Inside a moulded lid, a stiff member must join hinges, drive lugs and free edge; 2,000 a year, indoors. Datum: x inboard from the hinge axis, y along it from mid-lid. The member's underside is flush with the lid's; the skin is 10.5 mm above that.

From below, with M3 screws:
- three hinge leaves at y -95, 0 and 95, x 14 and 24; each is a channel with 16 mm of flat width, and its sides rise beside the member from x 29 to the hinge
- two lugs at y -40 and -54.5, x 21 and 43; together they cover 22 mm in y
- a tie plate at x 175, y -65.3 and -29.3, leading to an edge tube that starts at x 183

The lid has screw bosses 6.1 mm in diameter, ending 2 mm above its underside: at x 43, y -115, -22, 48 and 115; and at y -47.3, x 74 and 121.

A 50 N pull at the free edge (x 205) draws the lugs down with 305 N and loads the hinges at y -95 and 0 with 125 N each.

All the interfaces lie in one plane, so a flat plate is enough: 5052 aluminium, 6 mm thick, laser-cut and powder coated. It leaves 4.5 mm under the skin, and its twelve M3 threads run through the full thickness.

A spine 22 mm wide and 244 mm long runs parallel to the hinges. Three fingers, 15.5 mm wide, fit the leaves' flats. A loaded one carries 125 N at 32 mm from its root, which is 43 MPa on 15.5 x 6 mm. A finger 26 mm wide backs both lugs.

A tongue 50 mm wide reaches to the edge tube. The 50 N pull bends it with about 7.5 N m at the spine, or 25 MPa, and 8 mm radii ease that corner.

The lid's bosses enter six counterbores, 6.5 mm in diameter and 4 mm deep, milled after cutting. The 2 mm left below, with 3.2 mm holes, is what the lid's screws clamp.

The part in OpenSCAD (millimetres):

```openscad
// Lid arm. Hinges and lugs are screwed to it, so that the drive's force stays in metal. z = 0 is its underside. The hinge axis lies at x = 206, so x here is 206 less the brief's x; y is the same

$fn = 96;

LID_RIM = 2;
LID_SEAM = 1.6;
BAR_W = 20;
BAR_PLAY = 0.2;
BOSS_WAY = 6.5;
TIE_PITCH = [18, 36];
SPINE_X = 163;
SPINE_W = 22;
SPINE_HALF = 122;
SPINE_SCREWS = [-115, -22, 48, 115];
SPINE_R = 8;
LID_ARM_T = 6;
LID_ARM_W = 50;
LID_ARM_ROOT = 8;
LID_ARM_SCREWS = [85, 132];
LEAF_FINGER = [34, 15.5];  // from the spine's middle
LUG_FINGER = [28, 26];
FINGER_R = 3;
LID_ARM_FLOOR = 2;
HINGE_X = 206;
HINGE_Y = 95;
LEAF_SCREWS = [-24, -14];
CRANK_Y = -36;
CRANK_T = 8;
LINK_T = 6;
PLAY = 0.3;
LUG_X = 174;
LUG_T = 7.5;
LUG_PLAY = 0.5;
LUG_SCREW_X = 11;
SCREW_D = 3;
TAPPING_CLEAR = 3.2;
LINK_Y = CRANK_Y - CRANK_T - PLAY;
LUG_YS = [LINK_Y + LUG_PLAY + LUG_T, LINK_Y - LINK_T - LUG_PLAY];
HINGE_YS = [-HINGE_Y, 0, HINGE_Y];
BAR_X = LID_SEAM / 2 + LID_RIM + BAR_PLAY + BAR_W / 2;
LID_ARM_Y = LINK_Y - LINK_T / 2;
eps = 0.01;

LEAF_PLACES = [for (y = HINGE_YS, x = LEAF_SCREWS) [HINGE_X + x, y]];
LUG_PLACES = [for (y = LUG_YS, s = [-1, 1]) [LUG_X + s * LUG_SCREW_X, y - LUG_T / 2]];
ARM_BOSSES = concat(
    [for (y = SPINE_SCREWS) [SPINE_X, y]],
    [for (x = LID_ARM_SCREWS) [x, LID_ARM_Y]]
);
TIE_AT = [BAR_X + TIE_PITCH[0] / 2, LID_ARM_Y];
TIE_ON_ARM = [for (s = [-1, 1]) TIE_AT + [TIE_PITCH[0], s * TIE_PITCH[1]] / 2];


module rounded_rectangle(size, r) {
    offset(r = r)
        square([size[0] - 2 * r, size[1] - 2 * r], center = true);
}

// A finger that reaches from the spine's middle towards the hinge axis.
module finger(size, y) {
    translate([SPINE_X + size[0] / 2, y])
        rounded_rectangle(size, FINGER_R);
}

// The part of the lid's arm that reaches from the bar to the spine.
module lid_arm_tongue() {
    translate([BAR_X + BAR_W / 2 + BAR_PLAY, LID_ARM_Y - LID_ARM_W / 2])
        square([SPINE_X - BAR_X - BAR_W / 2, LID_ARM_W]);
}

// The fillets between the tongue and the spine.
module tongue_roots() {
    translate([SPINE_X - SPINE_W / 2 - LID_ARM_ROOT, LID_ARM_Y])
        for (m = [0, 1])
            mirror([0, m])
                translate([0, LID_ARM_W / 2])
                    difference() {
                        translate([0, -eps])
                            square([LID_ARM_ROOT + eps, LID_ARM_ROOT + eps]);
                        translate([0, LID_ARM_ROOT])
                            circle(r = LID_ARM_ROOT);
                    }
}

module outline() {
    // rounds the inner corners between the spine and its fingers
    offset(r = -FINGER_R) offset(delta = FINGER_R) {
        translate([SPINE_X, 0])
            rounded_rectangle([SPINE_W, 2 * SPINE_HALF], SPINE_R);
        for (y = HINGE_YS)
            finger(LEAF_FINGER, y);
        finger(LUG_FINGER, LID_ARM_Y);
    }
    lid_arm_tongue();
    tongue_roots();
}

// Holes from the arm's top down to z = bottom.
module bore(diameter, places, bottom = -eps) {
    for (place = places)
        translate([place[0], place[1], bottom])
            cylinder(d = diameter, h = LID_ARM_T - bottom + eps);
}


difference() {
    linear_extrude(LID_ARM_T)
        outline();
    bore(SCREW_D, concat(LEAF_PLACES, LUG_PLACES, TIE_ON_ARM));
    bore(TAPPING_CLEAR, ARM_BOSSES);
    bore(BOSS_WAY, ARM_BOSSES, LID_ARM_FLOOR);
}
```
